The underside of a toy quadcopter's X-shaped body carries the battery, the electronics and four drive pods. Datum: centre of the craft at floor level, z up, nose to -y; arms lie on the diagonals.

- Upper shell: meets at z 33. Its 3.4 mm bosses, with 1.35 mm pilots, stand 41 and 59 mm out along each arm and end at z 41.3 and 38.4.
- Pods: 13 mm spigots on z 33, from 72 to 84 mm out; a 1.7 mm screw crosses each at 77.5 mm. Wings 16.2 mm across and 3 mm long, centred 74.2 mm out, rest on the shell at z 33 and keep the pod upright.
- Battery: 43.3 x 25.5 x 7.5 mm, underside at z 22.2, slides in from the rear, may swell 1.5 mm.
- Control board: 35 mm square, underside at z 36.6, holes on 26.4 x 29 mm, and a 2 mm key hole at x 1.6, y -15.
- Switch: 3.7 x 8.6 x 3.6 mm, from x -32.5 to -28.8, centred on y 0, underside at z 29.4; its 1.5 mm knob points to -x and slides 2 mm along y.
- Battery socket: 6.4 x 4 x 6 mm, underside at z 32, centred on x 0, y 25.3; its keyed 5 x 2.8 mm plug enters from below.
- Door: 1.5 mm hinge pin at y -26.5, z 21.6; latch hooks over an edge at y 32.1, z 32.
- Load: 2 N up or down, 210 mm out along an arm; 450 mm drops.
- 100,000 a year.

The shell has to flex in a crash and hold many small seats, so it is one PP moulding with 0.8 mm walls and 0.75 mm ribs.

The battery bay is a box in the belly. A strap 9 mm wide and 1 mm thick carries the cell, and the roof at z 31.2 leaves the 1.5 mm for swelling. The mould's core reaches through a window in the roof to form the strap, so that needs no slide. Ramps of 20 degrees lead the cell in. Two tongues cut free in the roof hold a new cell down and lift for a swollen one.

Screw tubes rise to z 42.1 and 39.2 to meet the upper bosses. A 5 mm screw therefore reaches, and the boss drops 0.8 mm into the tube to locate the shells. Half-round saddles take the spigots.

Four posts carry the board, and an off-centre pin lets it in one way round only. The hinge holes are 1.46 mm, to grip the pin, and are the only features that need slides.

CAD program (CadQuery, mm):

```python
"""Lower shell."""

import math
import cadquery as cq

ROTOR_SQUARE = 165
ROTOR_R = ROTOR_SQUARE / math.sqrt(2)
SEAM = 33
WALL = 0.8
RIB = 0.75
DRAFT, FINE_DRAFT = 1, 0.6  # on walls; on ribs, bosses and core pins
PLAY = 0.1
LEAD_IN = 0.3
ARMS = [("rear left", 45, -67, 1), ("rear right", 135, 58, -1), ("front right", 225, -28, 1), ("front left", 315, 28, -1)]
SCREW_HEAD_H = 1.4
PILOT_D, CLEAR_D, HEAD_BORE_D, BOSS_D, TUBE_D = 1.35, 1.9, 3.5, 3.4, 5.2
BOSS_SPIGOT, TUBE_FLOOR = 0.8, 1.1
SHELL_BOSS_H = 5.5  # the lower shell's tubes rise to short bosses under the crown
POD_LENGTH = 32.7
ARM_END = ROTOR_R - POD_LENGTH
RIM_LINE = (35, 0.76, 12.5)
TOP_LINE = (16, 1.04, 14)
BELLY_LINE = (24, 0.89, 14)
CROWN = (18.5, 7.4)  # height over the seam at the centre and at the arm's end
BELLY = (11.5, 7.3)
CROWN_ROUNDNESS = 30
PANEL_STEP = 0.4
TOP_FLANK, BELLY_FLANK = (0.42, 0.45, 0.36), (0.68, 0.6, 0.14)  # how far a flank rises upright, how wide its shoulder is, and how far it falls there
BAND, BAND_SLOPE = 0.28, 0.3  # between the raised panel and the crease of each top flank: share of the flank's width, slope
SHELL_SCREWS, ARM_SCREW_AT = (41, 59), 77.5  # along each arm
MARK_D, MARK_PITCH = 1.3, 2.3  # one dot on the clockwise propellers, two on the others
ARM_MARK_AT = 66  # the same dots under their arms
SADDLE_AT = 73.3
VENTS, VENT_SIZE = (46.5, 50, 53.5), (1.6, 9)
RIB_LOW, RIB_HALF_GAPS, LUG = 28, (12.5, 9), 1.4
BOX_HALF_LENGTH, BOX_BOTTOM = 33, 20
BAY_W, BAY_TOP = 28, 31.2  # takes a 500 mAh pouch cell, which may swell by 1.5
ROOF = BAY_TOP + WALL
CELL = (25.5, 43.3, 7.5)
CELL_Y, CELL_Z, CELL_GUIDE, CELL_PLAY = -0.5, 22.2, 12, 0.25
STRAP_W, STRAP_T, STRAP_RAMP, RAMP = 9, 1, 0.7, 20  # the cell slides in over ramps of this angle
STRAP_RAMP_W = CELL[0] + 2 * CELL_PLAY  # the strap's roots keep their full thickness
KEEPER_Y, KEEPER_SLIT = -9.7, 1.2  # two tongues of the roof, from the strap's window to here, keep the cell down and give way as it swells
CELL_STOP_W, CELL_STOP_Z = 23, (23, 26.4)  # flat walls take the cell's ends: the foot of the front one, and the top of the rear one, which is on the door
HINGE_Y = -26.5
HINGE_D = 1.5
KNUCKLE_R = 1.6
DOOR_SWING = 148
HINGE_Z = BOX_BOTTOM + KNUCKLE_R
BAY_FRONT = HINGE_Y - KNUCKLE_R - 0.3
DOOR_STOP = HINGE_Y - KNUCKLE_R * math.tan(math.radians(DOOR_SWING / 2))
DOOR_END = 32
DOOR_FLANGE = 23.6
LATCH_W = 17
LATCH_WINDOW = 3.4
GATE_PAD, GATE_PAD_D = (BAY_W / 2 + 1.9, 8), 3.2  # takes the sprue, beside the bay
SWITCH, SWITCH_X, SWITCH_THROW, KNOB = (3.7, 8.6, 3.6), -28.8, 2, 1.5
SWITCH_Z = SEAM - SWITCH[2]
POWER_SOCKET = (6.4, 4, 6)
POWER_PLUG = (5, 2.8, 4)
POWER_Y, POWER_POCKET_H = 25.3, 3.5  # the socket stands on the bay's roof, clear of the cell's way, and is plugged from below
BOARD_T = 1
BOARD_Z = 36.6
BOARD_HOLES = (26.4, 29)
BOARD_TOP = BOARD_Z + BOARD_T
BOARD_KEY, BOARD_KEY_D = (1.6, -15), 2  # a pin of the lower shell lets the board in one way round only
SPIGOT_R, SPIGOT_L = 6.5, 12
ARM_SCREW_SEAT = SEAM - SPIGOT_R - 0.9
CAP_TOP = 45
PRESS = 0.08
KNURL = 0.04  # what a knurl adds to a wire's diameter


def lean(height, draft=DRAFT):
    return abs(height) * math.tan(math.radians(draft))


def peg(d, z0, z1, x=0, y=0, draft=FINE_DRAFT):
    """A round boss or core pin, d across at z0, that narrows toward z1."""
    height = abs(z1 - z0)
    foot, way = cq.Vector(x, y, z0), cq.Vector(0, 0, 1 if z1 > z0 else -1)
    if not draft:
        return cq.Workplane(obj=cq.Solid.makeCylinder(d / 2, height, foot, way))
    return cq.Workplane(obj=cq.Solid.makeCone(d / 2, d / 2 - lean(height, draft), height, foot, way))


def pad(length, width, z0, z1, x=0, y=0, draft=DRAFT, radius=0):
    """A rectangular rib, block or pocket, length x width at z0, that narrows toward z1."""
    less = lean(z1 - z0, draft)
    if less < 0:  # start from the wide end
        length, width, z0, z1, less = length - 2 * less, width - 2 * less, z1, z0, -less
    base = cq.Plane(origin=(x, y, z0), xDir=(1, 0, 0), normal=(0, -1 if z1 > z0 else 1, 0))
    block = cq.Workplane(base).wedge(
        length, abs(z1 - z0), width, less, less, length - less, width - less, centered=(True, False, True))
    return block.edges("not #Z").fillet(radius) if radius else block


def prism(corners, thickness, x=0):
    """An outline drawn in the YZ plane at x and extruded to both sides of it."""
    return cq.Workplane("YZ", origin=(x, 0, 0)).polyline(corners).close().extrude(thickness / 2, both=True)


def on_arms(*shapes):
    placed = cq.Workplane("XY")
    for arm in ARMS:
        for shape in shapes:
            placed.add(shape.rotate((0, 0, 0), (0, 0, 1), arm[1]))
    return placed


def marks(hand, at):
    """The places, along a blade or an arm, of the dots that tell its hand."""
    return [at + k * MARK_PITCH for k in range(2 if hand > 0 else 1)]


def screw_bores(x, joint):
    """From below: the counterbore, the clearance hole and the seat of the boss that locates the other half."""
    seat = joint - BOSS_SPIGOT - TUBE_FLOOR
    return [peg(HEAD_BORE_D + 2 * lean(seat - BOX_BOTTOM, FINE_DRAFT), BOX_BOTTOM, seat, x), peg(CLEAR_D, seat - 1, joint, x, draft=0),
            peg(BOSS_D + 3 * PLAY, joint + 1, joint - BOSS_SPIGOT, x)]


def screw_tube(x, joint):
    return peg(TUBE_D, joint, BOX_BOTTOM, x, draft=-FINE_DRAFT)


def plan_y(x, line):
    waist, slope, roundness = line
    return waist - roundness + math.hypot(roundness, slope * x)


def crown_height(r, side):
    centre, end = CROWN if side > 0 else BELLY
    fall = plan_y(r, (0, 1, CROWN_ROUNDNESS)) / plan_y(ARM_END, (0, 1, CROWN_ROUNDNESS))
    return centre - (centre - end) * fall


def shell_joint(at):
    """The height at which a screw tube of the lower shell meets its boss."""
    return round(SEAM + crown_height(at, 1) - SHELL_BOSS_H, 1)


def flank_points(x, side, inset=0):
    """Points (y, z) of the flank between two arms: four control points from the seam upward and, on top, the band's end at the raised panel."""
    panel, (rise, shoulder, fall), band = (TOP_LINE, TOP_FLANK, BAND) if side > 0 else (BELLY_LINE, BELLY_FLANK, 0)
    rim, edge = plan_y(x, RIM_LINE), plan_y(x, panel)
    high = crown_height(math.hypot(x, edge), side) - PANEL_STEP
    crease = cq.Vector(edge, high) + cq.Vector(1, -BAND_SLOPE) * (band * (rim - edge))
    points = [cq.Vector(rim, -0.3), cq.Vector(rim - 0.04 * high, rise * high), crease + cq.Vector(shoulder, -fall) * (rim - crease.x), crease]
    points += [cq.Vector(edge, high)] if band else []
    # An inset is taken square to the wall, which crosses the section at a slant
    oblique = math.hypot(1, plan_y(x + 0.5, RIM_LINE) - plan_y(x - 0.5, RIM_LINE))
    normals = [cq.Vector(a.y - b.y, b.x - a.x).normalized() for a, b in zip(points, points[1:])]
    shifts = [normal * (inset * math.hypot(oblique * normal.x, normal.y)) for normal in normals]
    moves = [cq.Vector(-inset * oblique, 0),
             *[(shifts[k] + shifts[k + 1]) * (1 / (1 + normals[k].dot(normals[k + 1]))) for k in range(len(normals) - 1)],
             shifts[-1] + (points[-1] - points[-2]).normalized() * (inset * oblique * 0.6)]
    return [((point + move).x, SEAM + side * (point + move).y) for point, move in zip(points, moves)]


def flank(side, inset=0):
    """What is carved out between two arms, above (1) or below (-1) the seam."""
    far = SEAM + side * 25
    sections = []
    for x in range(-66, 67, 6):
        points = flank_points(x, side, inset)
        sections.append(
            cq.Workplane("YZ", origin=(x, 0, 0))
            .bezier(points[:4])
            .polyline([*points[4:], (points[-1][0] - 1, far), (130, far), (130, points[0][1])], includeCurrent=True)
            .close()
            .val()
        )
    return cq.Workplane(obj=cq.Solid.makeLoft(sections))


def dome(inset=0, top=SEAM):
    """The belly's round, filled up to the given height."""
    return (
        cq.Workplane("XZ")
        .spline([(r, SEAM - crown_height(r, -1) + inset) for r in range(0, 91, 10)])
        .lineTo(90, top)
        .lineTo(0, top)
        .close()
        .revolve(360, (0, 0, 0), (0, 1, 0))
    )


def skin(inset=0):
    """The body below the seam: a shallow dome with four flanks carved out between the arms."""
    across = 2 * (ARM_END - inset)
    body = dome(inset).intersect(pad(across, across, SEAM, SEAM - 25).rotate((0, 0, 0), (0, 0, 1), 45), clean=False)
    carved = flank(-1, inset)
    for quarter in range(4):
        body = body.cut(carved.rotate((0, 0, 0), (0, 0, 1), 90 * quarter), clean=False)
    return body


def saddle():
    """The seat of a pod's spigot in the end of an arm along x."""
    end = cq.Plane(origin=(ARM_END - SPIGOT_L - 1, 0, SEAM), xDir=(0, 0, 1), normal=(1, 0, 0))
    return cq.Workplane(end).circle(SPIGOT_R).extrude(SPIGOT_L + 4)


def belly_box(inset=0):
    """The battery box that stands out under the body."""
    return pad(BAY_W + 2 * WALL + 0.5 - 2 * inset, 2 * (BOX_HALF_LENGTH - inset), BAY_TOP - 2, BOX_BOTTOM + inset, radius=1.5 - inset)


def bay(grow=0):
    """The room for the cell, open below and at the rear."""
    length = 75
    return pad(BAY_W + 0.3 + 2 * grow, length + 2 * grow, BOX_BOTTOM - 1, BAY_TOP + grow, y=BAY_FRONT + length / 2, draft=FINE_DRAFT)


def door_stop(grow=0):
    """The slope under the nose that lets the door swing forward until it lies on the battery box's edge."""
    slope, reach = math.radians(180 - DOOR_SWING + 4), BAY_FRONT + 0.5 - DOOR_STOP
    low = BOX_BOTTOM + grow / math.cos(slope)
    corners = [(DOOR_STOP - 2, low - 2 * math.tan(slope)), (DOOR_STOP + reach, low - 2 * math.tan(slope)), (DOOR_STOP + reach, low + reach * math.tan(slope))]
    return prism(corners, BAY_W + 4).intersect(
        pad(BAY_W + 0.3 + 2 * grow, 4 * BOX_HALF_LENGTH, BOX_BOTTOM - 1, BAY_TOP + grow, draft=FINE_DRAFT))


def strap_window():
    return pad(BAY_W + 0.4, STRAP_W + 0.5, ROOF + 1, CELL_Z, draft=FINE_DRAFT)


def cell_guides():
    """Strap, edge guides and the ribs under the roof's tongues, each with a ramp toward the rear, and the wall that stops the cell."""
    run, half = 1 / math.tan(math.radians(RAMP)), STRAP_W / 2
    side, top, wall = CELL[0] / 2 + CELL_PLAY, CELL_Z + CELL[2] + CELL_PLAY, BAY_W / 2 + 0.3
    front, stop = BAY_FRONT - WALL / 2, CELL_Y - CELL[1] / 2 - CELL_PLAY
    guides = (
        pad(BAY_W + WALL, STRAP_W, CELL_Z, CELL_Z - STRAP_T)
        .cut(prism([(half, CELL_Z - STRAP_RAMP), (half, CELL_Z), (half - STRAP_RAMP * run, CELL_Z)], STRAP_RAMP_W))
        .add(pad(CELL_STOP_W, RIB, CELL_STOP_Z[0], BAY_TOP + 0.4, y=stop - RIB / 2, draft=-FINE_DRAFT))
    )
    for way in (-1, 1):
        guides.add(pad(RIB + 0.15, stop - front - 0.2, BAY_TOP + 0.4, CELL_Z + 2, way * CELL[0] / 4, (front + stop - 0.2) / 2, FINE_DRAFT))
        for y in (-CELL_GUIDE, CELL_GUIDE):
            outline = [(way * x, y + along) for x, along in ((wall, -0.5), (wall, 0.5 + (wall - side) * run), (side - 0.05, 0.5), (side - 0.05, -0.5))][::way]
            guides.add(
                cq.Workplane("XY", origin=(0, 0, BAY_TOP + 0.4))
                .polyline(outline)
                .close()
                .extrude(DOOR_FLANGE + 0.5 - BAY_TOP - 0.4, taper=FINE_DRAFT)
            )
        near, far = -half - 0.5, KEEPER_Y + 0.2
        corners = [(far, BAY_TOP + 0.4), (far, top), (near - (BAY_TOP - top) * run, top), (near, BAY_TOP), (near, BAY_TOP + 0.4)]
        guides.add(prism(corners, RIB + 0.05, way * KEEPER_SLIT))
    return guides


def vents():
    return on_arms(*[pad(*VENT_SIZE, BOX_BOTTOM + 2, BOX_BOTTOM + 7, at, radius=0.6) for at in VENTS])


def arm_marks():
    """Raised dots under each arm tell which propeller it takes."""
    dots = cq.Workplane("XY")
    for arm in ARMS:
        for at in marks(arm[3], ARM_MARK_AT):
            dot = peg(MARK_D, SEAM - 2, SEAM - crown_height(at, -1) - 0.3, at, draft=0)
            dots.add(dot.rotate((0, 0, 0), (0, 0, 1), arm[1]))
    return dots


def roof_openings():
    """The latch's window, and the one that passes the battery's plug with its key."""
    latch = pad(LATCH_W + 0.8, LATCH_WINDOW, SEAM + 1, BAY_TOP - 1, y=DOOR_END + PLAY - LATCH_WINDOW / 2, draft=FINE_DRAFT)
    plug = pad(POWER_PLUG[0] + 0.4, POWER_PLUG[1] + 0.8, ROOF + 0.5, BAY_TOP - 0.5, y=POWER_Y, draft=FINE_DRAFT)
    return latch.add(plug)


def keeper_slits():
    """Free the roof's two tongues, which stay rooted at the bay's side walls."""
    length = KEEPER_SLIT / 2 - KEEPER_Y
    across = pad(STRAP_RAMP_W - LEAD_IN, KEEPER_SLIT, ROOF + 0.5, BAY_TOP - 0.5, y=KEEPER_Y - KEEPER_SLIT / 2, draft=3, radius=0.5)
    along = pad(KEEPER_SLIT, length, ROOF + 0.5, BAY_TOP - 0.5, y=-length / 2, draft=3)
    return across.add(along)


def socket_pocket():
    """Holds the battery socket over its window."""
    wide, deep, top = POWER_SOCKET[0] + 2 * PLAY, POWER_SOCKET[1] + 2 * PLAY, ROOF + POWER_POCKET_H
    return (
        pad(wide + 2 * WALL + 0.1, deep + 2 * WALL + 0.1, ROOF - 0.4, top, y=POWER_Y, draft=FINE_DRAFT)
        .cut(pad(wide, deep, ROOF, top, y=POWER_Y, draft=-FINE_DRAFT))
        .cut(pad(wide + 2 * LEAD_IN, deep + 2 * LEAD_IN, top, top - 1, y=POWER_Y, draft=30))
    )


def knob_notch():
    return pad(8, KNOB + SWITCH_THROW + 0.5, SEAM + 1, SWITCH_Z + 0.7, SWITCH_X - SWITCH[0] - 1)


def hinge_hole(d):
    return cq.Workplane(obj=cq.Solid.makeCylinder(d / 2, BAY_W + 6, cq.Vector(-BAY_W / 2 - 3, HINGE_Y, HINGE_Z), cq.Vector(1, 0, 0)))


deep, long, _ = SWITCH
# cross ribs whose ends locate the upper shell
frames = [
    pad(RIB, 44, SEAM + LUG, BOX_BOTTOM, at, draft=-FINE_DRAFT).cut(pad(8, 2 * half_gap + 3, SEAM + 2 * LUG, RIB_LOW, at, draft=12))
    for at, half_gap in zip(SHELL_SCREWS, RIB_HALF_GAPS)
]
cradle = (
    pad(deep + 7, long + 2 * (PLAY + WALL), SEAM - 0.8, BOX_BOTTOM, SWITCH_X - deep / 2 - 2.5 + PLAY, draft=-FINE_DRAFT)
    .cut(pad(deep + 2 * PLAY + 0.1, long + 2 * PLAY + 0.1, SEAM, SWITCH_Z, SWITCH_X - deep / 2, draft=FINE_DRAFT))
    .cut(pad(deep + 16, long - 1.4, SEAM, BOX_BOTTOM - 1, SWITCH_X - deep / 2, draft=FINE_DRAFT))
)
room = (
    skin(WALL)
    .union(belly_box(WALL), clean=False)
    .cut(
        bay(WALL)
        .add(door_stop(WALL))
        .add(cradle)
        .add(on_arms(pad(RIB, 30, SEAM + 1, BOX_BOTTOM, SADDLE_AT, draft=-FINE_DRAFT), *frames)),
        clean=False,
    )
)
# The lugs stay clear of the upper shell's flanks on both sides of the arm
upper_flank = flank(1, WALL + 2 * PLAY)
above_seam = pad(2 * ARM_END, 2 * ARM_END, SEAM, CAP_TOP, draft=0)
lugs = [
    frame.intersect(above_seam)
    .cut(upper_flank.rotate((0, 0, 0), (0, 0, 1), -45))
    .cut(upper_flank.rotate((0, 0, 0), (0, 0, 1), -135))
    for frame in frames
]
inner_dome = dome(WALL / 2, CAP_TOP)
tubes = [screw_tube(at, shell_joint(at)).intersect(inner_dome) for at in SHELL_SCREWS]
bores = [bore for at in SHELL_SCREWS for bore in screw_bores(at, shell_joint(at))]
bores += [peg(HEAD_BORE_D, ARM_SCREW_SEAT, BOX_BOTTOM, ARM_SCREW_AT, draft=-FINE_DRAFT), peg(CLEAR_D, BOX_BOTTOM, SEAM, ARM_SCREW_AT, draft=0)]

# Guides for the cell, the socket's pocket, board posts and key
fittings = cell_guides().add(socket_pocket())
for x in (-BOARD_HOLES[0] / 2, BOARD_HOLES[0] / 2):
    for y in (-BOARD_HOLES[1] / 2, BOARD_HOLES[1] / 2):
        fittings.add(peg(BOSS_D + 0.2, BOARD_Z, ROOF - 0.5, x, y, -FINE_DRAFT).cut(peg(PILOT_D + 0.05, BOARD_Z, ROOF, x, y)))
fittings.add(peg(BOARD_KEY_D - 0.3, BOARD_TOP, ROOF - 0.5, *BOARD_KEY, -FINE_DRAFT))
fittings.add(peg(BOARD_KEY_D - 0.3, BOARD_TOP, BOARD_TOP + 1, *BOARD_KEY, 20))

# Windows, slits, vents and hinge holes
openings = strap_window().add(roof_openings()).add(keeper_slits()).add(vents()).add(hinge_hole(HINGE_D + KNURL - PRESS))

shell = (
    skin()
    .union(belly_box().add(arm_marks()), clean=False)
    .cut(room, clean=False)
    .union(
        on_arms(peg(TUBE_D, SEAM - SPIGOT_R + 1, ARM_SCREW_SEAT - SCREW_HEAD_H, ARM_SCREW_AT))
        .add(peg(GATE_PAD_D, BOX_BOTTOM, BOX_BOTTOM + 2.2, *GATE_PAD, -5)),
        clean=False,
    )
    .cut(bay().add(door_stop()).add(knob_notch()).add(on_arms(saddle())), clean=False)
    .union(on_arms(*lugs, *tubes), clean=False)
    .cut(on_arms(*bores), clean=False)
    .union(fittings, clean=False)
    .cut(openings)
)

result = shell
```
